A robot's base joint needs an end stop that gives way before the castings do. Heights are from the top of the fixed steel deck, radii from the joint axis.
- Deck: 15 mm thick, M24 × 1.5 thread through it at radius 108. Casting lies under part of the hole, so nothing may come out below.
- Moving block: its pockets, 24 mm wide, reach from 27 to 43 mm high.
- Buffer sleeve: 18 bore, 22 outside, 16 long.
- Free room on the deck: from radius 85, where the joint's reducer ends (33 mm high, screwed down from above), to 127.7, where a rubber seal begins.
- Drive peak 670 N m: no permanent bend.
- Full-speed crash, about 530 J: it must bend without breaking, and be replaceable with hand tools.

The peak gives 670 / 0.108 = 6.2 kN, centred about 34 mm up. The pin has to be strong and then ductile, so I turn it from 42CrMo4 bought quenched and tempered, with at least 650 MPa yield.

The shank is 18 mm, to suit the sleeve, and ends at 41 mm, short of the pocket's roof. Its weakest section is 7 mm up, just above a short cone: 6,200 × 27 / 573 = 292 MPa, still elastic. In the crash it bends 530 / 632 = 0.84 rad, about 48°. Bent so far, it sweeps about 31 mm round its thread, and only 108 - 85 = 23 mm is free toward the reducer. To replace it, unscrew the reducer and lift it out first; the bent shank then serves as the handle that turns the pin out.

A 38 mm collar, 5 mm thick, seats on the deck, so the stud is pulled more than bent. The stud is 14 mm long, so it stays inside the deck. A 6 mm cross hole near the tip, where bending is small, takes a tommy bar before the sleeve goes on.

CAD program (CadQuery, mm):

```python
"""J1 stop pin."""

import cadquery as cq

LEAD_IN = 1
J1_STOP_THREAD = (24, 14)
J1_STOP_COLLAR = (38, 5)
J1_STOP_SHANK = (18, 41)

(size, stud), (collar, rim), (shank, top) = J1_STOP_THREAD, J1_STOP_COLLAR, J1_STOP_SHANK

part = (
    cq.Workplane("XZ")
    .polyline([
        (0, -stud), (size / 2, -stud), (size / 2, 0), (collar / 2, 0), (collar / 2, rim),
        (shank / 2 + 1, rim), (shank / 2, rim + 2), (shank / 2, top), (0, top),
    ])
    .close()
    .revolve(360, (0, 0, 0), (0, 1, 0))
    .edges("<Z or >Z").chamfer(LEAD_IN)
    .edges(cq.selectors.RadiusNthSelector(-1)).chamfer(LEAD_IN)
)

# thread runout groove under the collar
root, low, high = size / 2 - 1.15, -3, 0
groove = (
    cq.Workplane("XY", origin=(0, 0, low))
    .circle(root + 3)
    .circle(root)
    .extrude(high - low)
)

# tommy hole
tommy_hole = cq.Workplane("YZ", origin=(0, 0, top - 7)).circle(6 / 2).extrude(shank, both=True)

result = part.cut(groove).cut(tommy_hole)
```
